A driven wheel of an indoor warehouse robot needs a tread, 2,000 a year. It sits on a steel rim 134 mm in diameter and 35 mm wide, which has two grooves 3 mm wide and 2 mm deep, 18 mm apart and centred on its width; the axle is 75 mm above the floor. The wheel carries up to 1.4 kN, pulls or brakes with up to 550 N, runs at 2 m/s on sealed concrete and often turns on the spot.

Turning on the spot scrubs the tread sideways, so it needs a tough material that can't creep off the rim. TPU moulded onto the rim gives both: it bonds to the steel and fills the two grooves, which lock it sideways. It hardly sticks to untreated steel, though, and the grooves don't stop it from slipping round the rim when the wheel pulls or brakes. So the rim's seat must be degreased, blasted to bare metal and coated with a bonding agent for TPU before the tread is moulded.

The bond has plenty of area. 550 N over π × 134 × 35 mm is about 0.04 MPa.

The axle height sets the outside at 150 mm, which leaves 8 mm of rubber, and 10 mm in the grooves. The tread is crowned by 0.5 mm, so it bears first in the middle and scrubs less at its edges. The outer corners are rounded to 3 mm, so that they don't tear in a turn. The sides end flush with the rim.

The model, in OpenSCAD:

```openscad
// Tyre.

$fn = 360;

wheel_d = 150;
wheel_w = 35;
rim_d = 134;
rim_groove_w = 3;
rim_groove_depth = 2;
rim_groove_pitch = 18;
sides = [-1, 1];

r = wheel_d / 2;
crown = 0.5;
shoulder_r = 3;

// The tread's arc, and where the shoulders' rounding meets it.
tread_r = (pow(wheel_w / 2, 2) + pow(crown, 2)) / (2 * crown);
tread_x = r - tread_r;
shoulder_a = asin((wheel_w / 2 - shoulder_r) / (tread_r - shoulder_r));
shoulder_x = tread_x + (tread_r - shoulder_r) * cos(shoulder_a);

function arc(centre, radius, from, to, steps) = [
    for (i = [0 : steps])
        let (a = from + (to - from) * i / steps)
        centre + radius * [cos(a), sin(a)]
];

// The rim's outside, with two grooves that key the tyre sideways.
function tyre_seat() =
    let (seat = rim_d / 2, root = seat - rim_groove_depth)
    [
        [seat, 0],
        for (s = sides, e = sides, radius = e < 0 ? [seat, root] : [root, seat])
            [radius, (wheel_w + s * rim_groove_pitch + e * rim_groove_w) / 2],
        [seat, wheel_w]
    ];

module section() {
    tread = arc([tread_x, wheel_w / 2], tread_r, shoulder_a, -shoulder_a, 24);
    polygon(concat(
        tyre_seat(),
        arc([shoulder_x, wheel_w - shoulder_r], shoulder_r, 90, shoulder_a, 24),
        [for (i = [1 : len(tread) - 2]) tread[i]],
        arc([shoulder_x, shoulder_r], shoulder_r, -shoulder_a, -90, 24)
    ));
}

rotate_extrude()
    section();
```
